A robot vacuum rests its nose on one small trailing wheel, and I'd like you to design that wheel.

It turns on a fixed 2 mm steel pin, 12 mm above the floor. The fork's cheeks stand 7.3 mm to each side of its middle, and the fork's roof is 25 mm above the floor. The fork swivels freely about an upright axis 6 mm ahead of the pin, so the wheel is often twisted on the spot.

It carries up to 16 N, half the robot, at 0.3 m/s, over hard floors, short carpet and sills. Hair, grit and mop water get in, and nobody will oil it. It mustn't mark a floor. We build 50,000 robots a year with one wheel each.

Without oil, the wheel has to be its own bearing. Acetal slides well on steel and takes up little water. The load is mild: even if only the middle 3 mm of the bore bears, 16 N over 2 × 3 mm is 2.7 MPa, and the bore rubs at only 0.025 m/s.

The pin's height fixes the diameter at 24 mm. The width is 14 mm, which leaves 0.3 mm to each cheek. The tread is crowned from 20 mm at the edges to 24 mm in the middle, so it touches on a narrow band and twists easily under the swivel.

It is injection moulded and parted at the crown. The bore opens from 2.1 mm in the middle to 2.26 mm at both ends, which gives each core pin its draft. A ring-shaped pocket, 6 mm deep in each side, leaves a 2 mm web and avoids a thick lump that would sink and spoil the roundness.

CAD program (FreeCAD, mm):

```python
"""Caster wheel, drawn about its own middle, 12 mm above the floor; z runs along the pin, which lies level in the robot."""

import math
import FreeCAD as App
import Part
from FreeCAD import Vector

SIDES = (1, -1)
DRAFT = 0.6
PIN_D = 2
CASTER_D = 24
CASTER_WIDE = 14


def pocket(d, bore, mouth, floor):
    """A ring-shaped pocket, true at its mouth and narrowing to its floor by the draft."""
    depth = abs(floor - mouth)
    inset = depth * math.tan(math.radians(DRAFT))
    base = Vector(0, 0, mouth)
    way = Vector(0, 0, math.copysign(1, floor - mouth))
    outer = Part.makeCone(d / 2, d / 2 - inset, depth, base, way)
    inner = Part.makeCone(bore / 2, bore / 2 + inset, depth, base, way)
    return outer.cut(inner)


half = CASTER_WIDE / 2
line = Part.makePolygon([
    Vector(CASTER_D / 2 - 2, 0, half),
    Vector(PIN_D / 2 + 0.13, 0, half),
    Vector(PIN_D / 2 + 0.05, 0, 0),
    Vector(PIN_D / 2 + 0.13, 0, -half),
    Vector(CASTER_D / 2 - 2, 0, -half),
])
tread = Part.Arc(
    Vector(CASTER_D / 2 - 2, 0, -half),
    Vector(CASTER_D / 2, 0, 0),
    Vector(CASTER_D / 2 - 2, 0, half),
).toShape()
profile = Part.Face(Part.Wire(line.Edges + [tread]))
wheel = profile.revolve(Vector(0, 0, 0), Vector(0, 0, 1), 360)
for side in SIDES:
    wheel = wheel.cut(pocket(CASTER_D - 6.5, 6, side * half, side))

result = wheel
Part.show(result)
```
